- Two plastic roof covers of a helicopter meet edge to edge with a 1 mm gap. This piece joins them on the left side: it stays on the front cover, and the rear cover is screwed to it.
- Datum: the middle of the gap, at the height of the screw.
- The screw is an M5, 15 mm behind the datum. Its nut is a glued plate nut, 13 mm across, on the inside.
- The covers' inside surface curves in both directions there and is supplied.
- The rear cover is taken off for service, so nothing may be glued to it.
- Air from the rotor loads the joint with about 20 N.
- Outdoors, -20 to 50 °C, out of the sun.
- 30 a year.

The piece has to follow a surface that curves both ways, and only 30 are needed a year. Powder printing in PA12 gives that shape with no mould.

It is a curved strip, 2 mm thick and 24 mm high. It reaches 24 mm forwards of the gap, which gives about 560 mm² for glue under the front cover, and 27 mm back, which leaves 12 mm behind the screw. Its outside lies 0.15 mm under the covers: room for the glue in front, and a light fit for the rear cover.

The strip bends most at the gap: 20 N × 15.5 mm / 16 mm³ = 19 MPa, less than half of PA12's strength. The screw hole is 5.5 mm, and the height leaves more than 5 mm above and below the nut.

CAD program (build123d, mm):

```python
"""Left seam lug. Origin on the ground under the rotor mast, nose towards +x, left side towards +y, z up; the datum in the gap lies at x 0, y about 174, z 1076."""

import functools
import math
from bisect import bisect
from build123d import *

SKIN = 2
LAP = 2.5
DRAFT = 3
NOSE_X = 962
WAIST_Z = 620
HULL = [(-1260, 22, 600, 676, 2.4, 2.4), (-1195, 26, 592, 680, 2.4, 2.4), (-1170, 38, 577, 689, 2.4, 2.5), (-1140, 62, 559, 700, 2.4, 2.6), (-1100, 85, 548, 711, 2.4, 2.8),
        (-950, 135, 538, 743, 2.3, 3), (-820, 172, 518, 785, 2.3, 3), (-720, 198, 487, 826, 2.4, 3), (-570, 235, 428, 895, 2.5, 3.2), (-440, 264, 384, 941, 2.8, 3.5),
        (-300, 284, 368, 974, 3, 3.8), (0, 305, 364, 994, 3.1, 4), (260, 308, 368, 980, 2.9, 3.8), (400, 300, 376, 957, 2.7, 3.4), (500, 289, 388, 933, 2.5, 3),
        (600, 271, 408, 902, 2.4, 2.7), (700, 243, 436, 862, 2.3, 2.5), (790, 202, 473, 815, 2.2, 2.3), (880, 139, 517, 752, 2.1, 2.1), (940, 70, 567, 683, 2, 2), (NOSE_X, 0, 620, 620, 2, 2)]
PYLON = [(-440, 860, 10), (-335, 975, 45), (-290, 1026, 62), (-240, 1082, 76), (-200, 1106, 88), (-150, 1110, 110), (-100, 1110, 130), (-55, 1110, 159), (-10, 1110, 170),
         (30, 1110, 159), (75, 1110, 133), (125, 1110, 110), (185, 1105, 78), (215, 1074, 66), (250, 1018, 58), (290, 972, 45), (390, 870, 15)]
NOSE_RIDGE = [(600, 842, 34), (760, 835, 29), (850, 831, 25), (880, 826, 22), (905, 772, 16), (930, 690, 8), (942, 622, 2)]
TAIL_HUMP = [(-1120, 660, 12), (-1075, 722, 28), (-1050, 745, 36), (-980, 747, 44), (-900, 746, 30), (-830, 738, 10)]
CHEEK_X, CHEEK_Z, CHEEK_PROUD = (50, 290, 660), (620, 716, 975), 42
PYLON_SCREW, SEAM_LUG, LUG_GLUE = (-15, 1076), (-27, 24, 24), 0.15  # the lug: from, to, height
ON = (Align.CENTER, Align.CENTER, Align.MIN)
X = Vector(1, 0, 0)
Z = Vector(0, 0, 1)


def sin(degrees):
    return math.sin(math.radians(degrees))


def cos(degrees):
    return math.cos(math.radians(degrees))


def at(origin, way=Z, across=None):
    """A place whose z axis runs along way, with its x axis towards across."""
    way = Vector(way).normalized()
    return Plane(origin, z_dir=way, x_dir=None if across is None else Vector(across) - way * way.dot(Vector(across))).location


def point(place, *xyz):
    return (place * Pos(*xyz)).position


def heading(place, way=Z):
    return point(place, way) - place.position


def drilled(start, way, d, depth, mode=Mode.SUBTRACT):
    """A round hole from start along way."""
    with Locations(at(start, way)):
        Cylinder(d / 2, depth, align=ON, mode=mode)


def block(x0, x1, y0, y1, z0, z1, mode=Mode.ADD):
    with Locations(((x0 + x1) / 2, (y0 + y1) / 2, (z0 + z1) / 2)):
        Box(abs(x1 - x0), abs(y1 - y0), abs(z1 - z0), mode=mode)


SIDE_ANGLES = tuple(81 * k / 52 + 99 * (k / 52) ** 3 for k in range(53))
TOP_ANGLES = SIDE_ANGLES[:27]


def through(rows, where, key=lambda x: x):
    """The row at a place, on curves that pass through the rows and never overshoot them."""
    k = min(max(bisect(rows, where, key=lambda row: row[0]) - 1, 0), len(rows) - 2)
    near = [rows[min(max(i, 0), len(rows) - 1)] for i in range(k - 1, k + 3)]
    steps = [key(b[0]) - key(a[0]) for a, b in zip(near, near[1:])]
    h, out = steps[1], []
    t = min(max((key(where) - key(near[1][0])) / h, 0), 1)
    for values in list(zip(*near))[1:]:
        rates = [(b - a) / s if s else (values[2] - values[1]) / h for a, b, s in zip(values, values[1:], steps)]
        p, q = (2 * a * b / (a + b) if a * b > 0 else 0 for a, b in zip(rates, rates[1:]))
        out.append((1 + 2 * t) * (1 - t) ** 2 * values[1] + t * (1 - t) ** 2 * h * p + t * t * (3 - 2 * t) * values[2] + t * t * (t - 1) * h * q)
    return out


def blend(a, b, width):
    """The larger of two sizes, with a fillet where they are within width of each other; the smaller for a negative width."""
    h = max(1 - abs((a - b) / width), 0)
    return (max(a, b) if width > 0 else min(a, b)) + h ** 3 * width / 6


def swell(value, start, peak, end, full):
    """1 at the peak, falling to 0 at start and end."""
    u = (value - peak) / ((end if value > peak else start) - peak)
    return max(1 - abs(u) ** full, 0) ** 2


@functools.cache
def station(x):
    """The hull's row at x, and the crests that stand on it there."""
    crests = [(*through(rows, x), lean, edge, foot) for rows, lean, edge, foot in ((PYLON, 0.27, 70, 70), (NOSE_RIDGE, 0.25, 25, 30), (TAIL_HUMP, 0.35, 25, 25)) if rows[0][0] < x < rows[-1][0]]
    return through(HULL, x, key=lambda v: -math.sqrt(max(NOSE_X - v, 0))), crests


def skin_point(x, angle):
    """A point of the shell's outside: angle runs from 0 on the back, over the left side, to 180 under the belly."""
    (half, belly, back, above, below), crests = station(x)
    s, c = abs(sin(angle)), cos(angle)
    n, high = (above, back - WAIST_Z) if c > 0 else (below, WAIST_Z - belly)
    r = ((s / half) ** n + (abs(c) / high) ** n) ** (-1 / n)
    for top, wide, lean, edge, foot in crests if c > 0.05 else ():
        flank = (wide + lean * (top - WAIST_Z)) / (s + lean * c) * (1 - 0.6 * s ** 8)
        r = blend(r, blend((top - WAIST_Z) / c, flank, -edge), min(foot, r / 4))
    low, crease, top = CHEEK_Z
    along, z = swell(x, *CHEEK_X, 3), WAIST_Z + r * c
    reach = 0.55 + 0.45 * along
    r += CHEEK_PROUD * along * swell(z, crease + (low - crease) * reach, crease, crease + (top - crease) * reach, 2 if z < crease else 3) * s
    return Vector(x, r * sin(angle), WAIST_Z + r * c * (1 - s * sin(DRAFT)))


def skin_normal(x, angle):
    return (skin_point(x, angle + 0.05) - skin_point(x, angle - 0.05)).cross(skin_point(x - 0.05, angle) - skin_point(x + 0.05, angle)).normalized()


def skin_angle(x, z):
    """The angle at which the left side is z high."""
    low, high = 0, 180
    for _ in range(24):
        middle = (low + high) / 2
        low, high = (middle, high) if skin_point(x, middle).Z > z else (low, middle)
    return low


def skin_place(x, angle, depth=0):
    """A place at a depth under the outside, with its z axis pointing out."""
    normal = skin_normal(x, angle)
    return at(skin_point(x, angle) - normal * depth, normal, X)


def smooth(points):
    return Edge.make_spline(points, parameters=list(range(len(points))))


def skin_edge(x, depth, angles):
    """The section at x, at a depth under the outside."""
    points = []
    for angle in angles:
        source = x
        for _ in range(3 if depth else 0):
            source = round(x + depth * skin_normal(source, angle).X, 2)
        spot = skin_point(source, angle) - skin_normal(source, angle) * depth
        points.append(Vector(x, spot.Y, spot.Z))
    return smooth(points)


def stations(start, end):
    """A loft's stations, which run on past both ends."""
    return range(round(start) - 84, round(end) + 85, 14)


@functools.cache
def skin(start, end, angles, depth=0):
    """A patch of the shell's wall. One over the back has both sides."""
    rims = [(skin_edge(x, depth, angles), skin_edge(x, depth + SKIN, angles)) for x in stations(start, end)]
    halves = [[a, Edge.make_line(a @ 1, b @ 1), b] for a, b in rims]
    if angles == TOP_ANGLES:
        return Solid.make_loft([Wire(half + [edge.mirror(Plane.XZ) for edge in half[::-1]]) for half in halves])
    return Solid.make_loft([Wire([a, rim, b, Edge.make_line(b @ 0, a @ 0)]) for a, rim, b in halves])


def lap_screws(spots):
    return [(x, skin_angle(x, z)) for x, z in spots]


def screw_holes(spots, start, end, sides=(1,), d=5.5):
    """(start, way, diameter, depth) of the holes for those shell screws that lie between two stations."""
    places = [skin_place(x, angle * side, -6) for x, angle in spots if start < x < end for side in sides]
    return [(place.position, -heading(place), d, 12) for place in places]


side = 1

start, end, high = SEAM_LUG
with BuildPart() as lug:
    add(skin(0, end, SIDE_ANGLES[4:24], SKIN - LAP + LUG_GLUE))
    block(start, end, 0, 400, PYLON_SCREW[1] - high / 2, PYLON_SCREW[1] + high / 2, Mode.INTERSECT)
    for hole in screw_holes(lap_screws([PYLON_SCREW]), start, end):
        drilled(*hole)
    if side < 0:
        mirror(about=Plane.XZ, mode=Mode.REPLACE)

result = lug.part
```
